- Hangs a payload plate from one of two round rails under a small aircraft; four of them share the plate.
- Datum: the rail's axis along y, z up, x toward the aircraft's middle.
- Rail: aluminium tube, 12 mm across with a 1 mm wall. The hanger is slid on from the end and must then hold anywhere along it.
- Plate: 2 mm thick, its top at z = -10, with a 3.4 mm hole at x = 10. An M3 x 20 screw with a dry locking patch comes up through it.
- Room: a radio begins at x = 19, and the aircraft's belly is at z = 28.
- Load: 25 N downward on the plate in a hard manoeuvre; assume that one hanger takes it all.
- The crew has access from below only.
- Yearly need: 240.

With access from below only, one screw should do both jobs: hold the plate and grip the rail. The hanger is therefore a split eye with a lug over the plate's hole.

The screw passes a clear hole in the lower jaw, crosses a 1.5 mm slit and threads into the upper jaw. Tightening it closes the eye on the rail and pulls the plate against the flat foot at z = -10. Loosened, the hanger slides.

The eye has a 12 mm bore and 3 mm of wall on the side away from the slit, thin enough to flex shut. Below the bore 4 mm remain. If one hanger takes all 25 N at the 10 mm lever, the screw bends the upper jaw over the rail, where a section of 7 x 3 mm sees 250 N mm / 10.5 mm³ = 24 MPa, so the load asks little of a width of 7 mm. The screw's own pull asks far more. At the same lever the jaw yields, at 240 MPa, under 240 x 10.5 / 10 = 252 N, and an M3 screw tightened to the usual 1 N m pulls about 1,700 N. It must therefore be tightened to only 0.1 N m above its running torque: it then pulls 100 N mm / (0.2 x 3 mm) = 167 N, which makes 159 MPa, or 183 MPa with the load. So light a pull doesn't keep the screw from shaking loose; its locking patch must.

The outline is the same all through, so it is milled from 6061 flat bar with the bore upright, then tapped and slit. The lug ends at x = 14, 5 mm short of the radio.

The part in FreeCAD (millimetres):

```python
"""Rail hanger. The rail lies along Y through the origin; one screw holds the plate and pinches the rail."""

import math

import FreeCAD as App
import Part
from FreeCAD import Vector

M3_CLEAR = 3.4
RAIL_D = 12
EYE_R, EYE_T, PINCH_X, PINCH_END, PINCH_H, SLIT = 9, 7, 10, 14, 12, 1.5
HANGER_DROP = 10


def hanger_outline():
    y = -EYE_T / 2
    top = PINCH_H / 2
    neck_r = 3.2

    # The neck arc touches the outside of the eye and the top of the pinch block
    neck_z = top + neck_r
    neck_x = math.sqrt((EYE_R + neck_r) ** 2 - neck_z**2)
    center = Vector(neck_x, y, neck_z)
    to_eye = Vector(-neck_x, 0, -neck_z).normalize()
    halfway = (to_eye + Vector(0, 0, -1)).normalize()

    eye_start = Vector(-EYE_R, y, 0)
    eye_end = center + to_eye * neck_r
    neck_end = Vector(neck_x, y, top)

    eye = Part.Arc(eye_start, Vector(0, y, EYE_R), eye_end).toShape()
    neck = Part.Arc(eye_end, center + halfway * neck_r, neck_end).toShape()
    block = Part.makePolygon([
        neck_end,
        Vector(PINCH_END, y, top),
        Vector(PINCH_END, y, -HANGER_DROP),
        Vector(-EYE_R, y, -HANGER_DROP),
        eye_start,
    ])
    return Part.Face(Part.Wire([eye, neck] + block.Edges))


part = hanger_outline().extrude(Vector(0, EYE_T, 0))
corners = [
    e for e in part.Edges
    if e.BoundBox.YLength > EYE_T - 0.1
    and (e.CenterOfMass.x > PINCH_END - 0.1 or e.CenterOfMass.z < 0.1 - HANGER_DROP)
]
part = part.makeFillet(1.5, corners)

rail = Part.makeCylinder(RAIL_D / 2, EYE_T, Vector(0, -EYE_T / 2, 0), Vector(0, 1, 0))
slit = Part.makeBox(PINCH_END, EYE_T, SLIT, Vector(PINCH_X - PINCH_END / 2, -EYE_T / 2, -SLIT / 2))
thread_hole = Part.makeCylinder(3 / 2, PINCH_H, Vector(PINCH_X, 0, 0))
clear_hole = Part.makeCylinder(M3_CLEAR / 2, PINCH_H, Vector(PINCH_X, 0, 0), Vector(0, 0, -1))

for tool in (rail, slit, thread_hole, clear_hole):
    part = part.cut(tool)

result = part.removeSplitter()
Part.show(result)
```
